The thigh and shin cuffs of a leg brace are plastic and are screwed to metal brackets. Plastic creeps under a screw head, and then the cuff works loose. Design an insert that lets the screw stay tight.

At each screw the cuff is 7 mm thick, with a 10.2 mm hole. On the limb side the hole opens into a 21 mm counterbore; on the other side the cuff lies flat on the bracket. The screw is a button-head M5 x 16, entered from the limb side, with a 9.5 mm head.

The worst place is the shin cuff. There 180 N acts 86 mm from the bracket and rocks a block 28 mm wide, which is held by two screws. The part is worn indoors, near sweat. There are six in a brace, so 30 a year.

A flanged sleeve lets the screw clamp metal on metal, while its flange holds the plastic. The body is 10 mm across and 7 mm long, the same as the cuff's thickness, so that its end lands on the bracket and the plastic is trapped but not squeezed. The sizes alone don't ensure this, as a plastic cuff is easily 0.1 or 0.2 mm off. If it is thicker, the sleeve stops short of the bracket and the screw squeezes plastic after all; if thinner, the cuff rattles, as it also can in the 0.1 mm gap round the body. So first rub down the cuff's flat side until the end of a sleeve, pushed home dry, stands level with it or just proud. Then glue the sleeves in with epoxy, with the cuff's flat side and the sleeves' ends down on a flat plate; the epoxy fills what gap is left under the flange and round the body.

The rocking load is 180 x 86 = 15,500 N mm. Over half the block's width, 14 mm, and two screws, it pulls each sleeve with about 550 N. The screw's 9.5 mm head alone would slip through the 10.2 mm hole. The 20 mm flange spreads the pull over 230 mm², at 2.4 MPa, which PETG or a similar plastic can hold for long. The flange is 1.5 mm thick and fits the counterbore with 0.5 mm all round.

The bore is 5.3 mm, an easy pass for the screw. Sleeve and flange are turned from 6061-T6 bar: light, and it does not rust beside the skin.

The model, in CadQuery:

```python
"""Cuff sleeve."""

import cadquery as cq

LEAD_IN = 0.3
LIMITER_D, LIMITER_BORE, LIMITER_GRIP, LIMITER_FLANGE = 10, 5.3, 7, (20, 1.5)  # the cuffs' screws clamp these sleeves, and no plastic

sleeve = (
    cq.Workplane("XY")
    .circle(LIMITER_FLANGE[0] / 2)
    .extrude(-LIMITER_FLANGE[1])
    .faces("<Z")
    .edges()
    .chamfer(LEAD_IN)
    .faces(">Z")
    .workplane()
    .circle(LIMITER_D / 2)
    .extrude(LIMITER_GRIP)
    .faces(">Z")
    .edges()
    .chamfer(LEAD_IN)
    .faces(">Z")
    .workplane()
    .hole(LIMITER_BORE)
)

result = sleeve
```
